The dust bin of a robot vacuum is set down from above onto the fan's inlet, and that joint has to be airtight every time.

- Fan side: flat ring facing up, from Ø29 to Ø44, around the inlet.
- Bin side: flat plastic face with a Ø29 hole, 2.0 mm above the ring when the bin is down. It may sit up to 1.2 mm off centre.
- Inside the joint the pressure is up to 1,300 Pa below the room's.
- The bin is held down by only about 8 N, shared with another seal, so closing may take 1.5 N at most.
- The part stays on the fan when the bin is lifted out. It must not narrow the inlet.
- Fine dust, wiped now and then; several thousand closings.
- We need 100,000 each year.

A flat gasket would need more force than the bin has to give, so this is a thin lip that bends. It is pressed in EPDM of 35 Shore A, which stays soft and takes wiping and ageing well.

The foot is a ring from 29.4 to 33 mm, glued to the fan just outside the inlet, so the air's way stays open. From it a lip about 0.7 thick leans outward to 37.4 across.

Free height is 2.5, and the bin presses it to 2.0. Bending the lip by 0.5 takes roughly 1 N, to be confirmed on samples. Because it leans outward, the room's higher pressure acts on its underside and pushes it harder against the bin.

The lip touches more than 3.5 mm outside the bin's hole, so 1.2 mm off centre doesn't open the joint. The mould parts below the lip's edge, which keeps flash off the sealing face.

CAD program (build123d, mm):

```python
"""Fan seal."""

from math import radians, tan
from build123d import *

DRAFT = 1.0
EYE_R = 14.5
SEAL_HIGH = 2.5
SEAL_FOOT = 2
SEAL_WIDE = 4.2
SEAL_LIP = 0.5
SEAL_SLANT = 60


def prism(sketch, base, tip, draft=DRAFT, mode=Mode.ADD, radius=0):
    """The sketch at height base, drawn up or down to tip and narrowing by the draft; the radius rounds the edges at its tip."""
    solids = [Solid.extrude(f.moved(Pos(0, 0, base)), (0, 0, tip - base)) for f in sketch.faces()]
    if draft:
        neutral = Plane((0, 0, base), z_dir=(0, 0, tip - base))
        solids = [s.draft([f for f in s.faces() if abs(f.normal_at().Z) < 0.5], neutral, draft) for s in solids]
    if radius:
        solids = [s.fillet(radius, s.edges().filter_by_position(Axis.Z, tip - 0.01, tip + 0.01)) for s in solids]
    add(solids, mode=mode)


def pocket(sketch, mouth, floor, draft=DRAFT, radius=0):
    prism(sketch, mouth, floor, draft, Mode.SUBTRACT, radius)


def funnel(lower, base, upper, tip, mode=Mode.ADD):
    loft([lower.moved(Pos(0, 0, base)), upper.moved(Pos(0, 0, tip))], ruled=True, mode=mode)


plan = lambda grow: Face(Wire.make_circle(EYE_R + grow))

tip = SEAL_HIGH - SEAL_LIP
root = tip - (SEAL_WIDE - SEAL_FOOT) / tan(radians(SEAL_SLANT))
with BuildPart() as part:
    prism(plan(SEAL_FOOT), 0, root, 0)
    funnel(plan(SEAL_FOOT), root, plan(SEAL_WIDE), tip)
    prism(plan(SEAL_WIDE), tip, SEAL_HIGH, 0)
    pocket(plan(SEAL_WIDE - 0.6), SEAL_HIGH, root + 0.1, SEAL_SLANT)
    pocket(plan(0.2), SEAL_HIGH, 0, 0)

result = part.part
```
